The robot's column stands on a disc, and the disc rests on four spacers on the base. Design the spacer.

Its origin is the post's axis on the base ring's upper face. The disc's underside must lie 12 mm above that face, so that it clears the shell's rim at 11 mm. The post below ends in a 14 mm hole in the ring, 3 mm below the ring's upper face, and has an M8 thread on the axis, which must hold the spacer down on its own, since the disc is removed for service. The disc's four M6 countersunk screws come from above through 6.6 mm holes at (±13, ±12) and reach 10 mm below its underside. A 4 mm pin stands 6 mm out of the ring at (22, 0).

Worst loads are 500 N down and 150 N up. Dry indoor use. With four in each robot, we need 2,000 a year.

A disc turned from 6061 bar and then drilled is enough here: 12 mm high and 56 mm across. That diameter leaves 4 mm of material outside each pin's hole.

The M8 cap screw has to disappear below the upper face. Its head is 8 mm high, so the counterbore is 8.5 mm deep and 14 mm wide, which leaves a 3.5 mm floor. The head lies over the ring's 14 mm hole, so the floor carries the screw's whole pull: about 9.4 kN at 15 N m (15 / (0.2 x 0.008)), far more than the lift of 150 N. Shared by about 143 mm² round the head (π x 13 x 3.5), that is 66 MPa. 6061-T6 yields in shear at about 160 MPa, so the floor holds; the screw is tightened to 15 N m and no more.

The four M6 threads run right through and use all 10 mm of the screws. About 7.7 mm of metal remains between them and the counterbore.

One central screw would let the pad turn, and the threads would miss the disc's holes. One pin is not enough either. The M8 screw has 0.5 mm of play all round in its 9 mm hole, so on a single pin the pad can swing and carry the far threads about 0.9 mm off, where the disc's holes allow 0.3 mm. The pad therefore has two 4.1 mm holes for pins, at (22, 0) and (-22, 0), which keep the threads within 0.1 mm. It still drops on by hand if the spacing of its holes and that of the pins differ by less than 0.1 mm. The ring has only the pin at (22, 0), so its designer is asked for a second 4 mm pin at (-22, 0), standing 6 mm out like the first.

CAD program (CadQuery, mm):

```python
"""Pad."""

import cadquery as cq

PAD_D = 56
PAD_H = 12
PAD_PIN, PAD_COUNTERBORE, PAD_SINK = 22, 14, 8.5
DOWEL_HOLE = 4.1
PAD_SCREWS = [(x, y) for x in (13, -13) for y in (12, -12)]
CLEAR = {3: 3.4, 4: 4.5, 5: 5.5, 6: 6.6, 8: 9}

pad = (
    cq.Workplane("XY")
    .circle(PAD_D / 2)
    .extrude(PAD_H)
    .edges("%CIRCLE")
    .chamfer(1)
    .faces(">Z")
    .workplane(origin=(0, 0, PAD_H))
    .cboreHole(CLEAR[8], PAD_COUNTERBORE, PAD_SINK)
    .faces(">Z")
    .workplane(origin=(0, 0, PAD_H))
    .pushPoints(PAD_SCREWS)
    .hole(6)
    .faces(">Z")
    .workplane(origin=(0, 0, PAD_H))
    .pushPoints([(PAD_PIN, 0), (-PAD_PIN, 0)])
    .hole(DOWEL_HOLE)
)

result = pad
```
